- Holds a drone's satellite receiver and compass above the other electronics, away from the power leads.
- Four round spacers carry it, 6 mm in diameter with M3 threads, at (±25, ±14) mm from its centre. They set its height.
- The receiver is 32 × 32 mm, weighs 16 g and is taped down at the centre. Its lead leaves over the front edge, 11 mm to one side.
- A flight controller, 39 × 54 mm, lies 7 mm below.
- The piece must not disturb the compass or shade the antenna.
- Under a canopy, dry, in steady propeller vibration.
- Quantity: 100 a year.

The compass rules out a steel shelf, and a flat one below the antenna cannot shade it. Phenolic laminate is neither magnetic nor conducting, and 2 mm of it is ample for 16 g. A flat piece with a few holes is quickly routed.

The shelf is 58 × 36 mm. That puts 4 mm from each spacer's centre to the edges, so the spacer's 6 mm face is fully covered and 2.4 mm of laminate remains outside the 3.2 mm hole. The corners are rounded to 4 mm, concentric with the spacers.

The middle stays whole for the receiver's tape. Outside it, between the spacers at each end, an 18 × 6 slot removes laminate that carries little. The front edge lies only 2 mm beyond the receiver, so its lead can turn down at once.

The part in FreeCAD (millimetres):

```python
"""Receiver shelf."""

import FreeCAD as App
import Part
from FreeCAD import Vector

PLATE_T = 2
M3_CLEAR = 3.2
SHELF_AT = (25, 14)
SHELF = (58, 36)


def four(x, y):
    return [(x, y), (-x, y), (-x, -y), (x, -y)]


def slot(x, length, width):
    """A slot along y, centred on (x, 0), through the plate."""
    r = width / 2
    h = length / 2 - r
    wire = Part.Wire([
        Part.LineSegment(Vector(x + r, -h, 0), Vector(x + r, h, 0)).toShape(),
        Part.Arc(Vector(x + r, h, 0), Vector(x, h + r, 0), Vector(x - r, h, 0)).toShape(),
        Part.LineSegment(Vector(x - r, h, 0), Vector(x - r, -h, 0)).toShape(),
        Part.Arc(Vector(x - r, -h, 0), Vector(x, -h - r, 0), Vector(x + r, -h, 0)).toShape(),
    ])
    wire.translate(Vector(0, 0, -1))
    return Part.Face(wire).extrude(Vector(0, 0, PLATE_T + 2))


shelf = Part.makeBox(*SHELF, PLATE_T, Vector(-SHELF[0] / 2, -SHELF[1] / 2, 0))
shelf = shelf.makeFillet(4, [e for e in shelf.Edges if e.BoundBox.ZLength > PLATE_T / 2])

cuts = [slot(x, 18, 6) for x in (SHELF_AT[0] - 2, 2 - SHELF_AT[0])]
for x, y in four(*SHELF_AT):
    cuts.append(Part.makeCylinder(M3_CLEAR / 2, PLATE_T + 2, Vector(x, y, -1)))

result = shelf.cut(cuts)
Part.show(result)
```
